- Soft running surface of a small free roller on the rim of an omnidirectional wheel.
- Datum: the roller's middle; both halves are alike.
- Core: nylon, 50 mm long, 23.4 mm diameter beside the middle and 22.6 mm at the ends. A ridge 3 mm wide and 0.6 mm high runs round its middle.
- The surface must lie on the wheel's circle, 107.5 mm in radius; the roller's axis is 91 mm from the wheel's centre.
- A fixed trough surrounds the inner side, 0.7 mm away from that surface.
- Load: 883 N standing, 590 N moving. Up to 160 N of drive pull acts along the roller's axis.
- Must grip wet, smooth floors and leave no marks; -20 to +50 °C.
- Yearly need: 12,000.

The drive pull tries to strip the tread off endways, so it is moulded straight onto the primed core and grips the ridge as well as the bond. TPU of 70 Shore A can be injection moulded and is soft enough to grip.

The outline is the wheel's own arc, so the roller is 33 mm thick at the middle and about 27 mm at its ends. That leaves 4.8 mm of rubber beside the ridge and 2.2 mm at the ends.

Four grooves, 3.4 mm wide and 1.8 mm deep, run round the roller and give water somewhere to go. They lie 4.6 and 14.3 mm from the middle. At least 2.2 mm of rubber stays under the outer pair. Their flanks lean by 10° for release from the mould, and 0.4 mm radii keep cracks from starting. The end edges are rounded by 0.8 mm.

CAD program (CadQuery, mm):

```python
"""Small barrel tread."""

import math
import cadquery as cq

WHEEL_R = 107.5
SMALL_BARREL_R, SMALL_BARREL_HALF, SMALL_BARREL_GROOVES = 16.5, 25, ((-14.3, -4.6, 4.6, 14.3), 3.4, 1.8)
SMALL_BARREL_Y = WHEEL_R - SMALL_BARREL_R
TREAD_EDGE, GROOVE_ROUND, GROOVE_FLANK = 0.8, 0.4, 10
SMALL_CORE_R, RIDGE_W, RIDGE_H = 11.7, 3, 0.6  # the ridge keys the tread


def slope(angle):
    return math.tan(math.radians(angle))


def rim(z, y):
    """Radius, z from its crown, of a roller whose axis lies y from the axle: its outline is the wheel's circle."""
    return math.sqrt(WHEEL_R**2 - z**2) - y


def section(*points):
    """Half a section through (r, z) points and the same points below z = 0, to revolve about z."""
    points = [*points, *((r, -z) for r, z in reversed(points))]
    return cq.Workplane("XZ").polyline(points).close()


def tread_outline(y, half, grooves):
    """Half the section of a whole roller, from its axis out to the grooved tread."""
    places, width, depth = grooves
    blank = (
        cq.Workplane("XY")
        .moveTo(0, -half)
        .lineTo(rim(half, y), -half)
        .threePointArc((rim(0, y), 0), (rim(half, y), half))
        .lineTo(0, half)
        .close()
    )
    outline = cq.Sketch().face(blank.val()).vertices(">X").fillet(TREAD_EDGE).reset()
    low, high = width / 2 - depth * slope(GROOVE_FLANK), width / 2 + depth * slope(GROOVE_FLANK)
    for z in places:
        r = rim(z, y) - depth
        outline = outline.polygon(
            [(r, z - low), (r + 2 * depth, z - high), (r + 2 * depth, z + high), (r, z + low), (r, z - low)],
            mode="s",
        ).reset()
    reach = max(places) + width
    groove_corners = cq.selectors.BoxSelector((1, -reach, -1), (2 * rim(0, y), reach, 1))
    return outline.vertices(groove_corners).fillet(GROOVE_ROUND).reset()


# down to the upper half of the keying ridge
SMALL_BARREL_SKIN = [
    (SMALL_CORE_R - 0.4, SMALL_BARREL_HALF),
    (SMALL_CORE_R, RIDGE_W / 2),
    (SMALL_CORE_R + RIDGE_H, RIDGE_W / 2 - RIDGE_H),
]

outline = tread_outline(SMALL_BARREL_Y, SMALL_BARREL_HALF, SMALL_BARREL_GROOVES)
hollow = section((0, SMALL_BARREL_HALF), *SMALL_BARREL_SKIN).revolve(360, (0, 0, 0), (0, 1, 0))

result = cq.Workplane("XZ").placeSketch(outline).revolve(360, (0, 0, 0), (0, 1, 0)).cut(hollow)
```
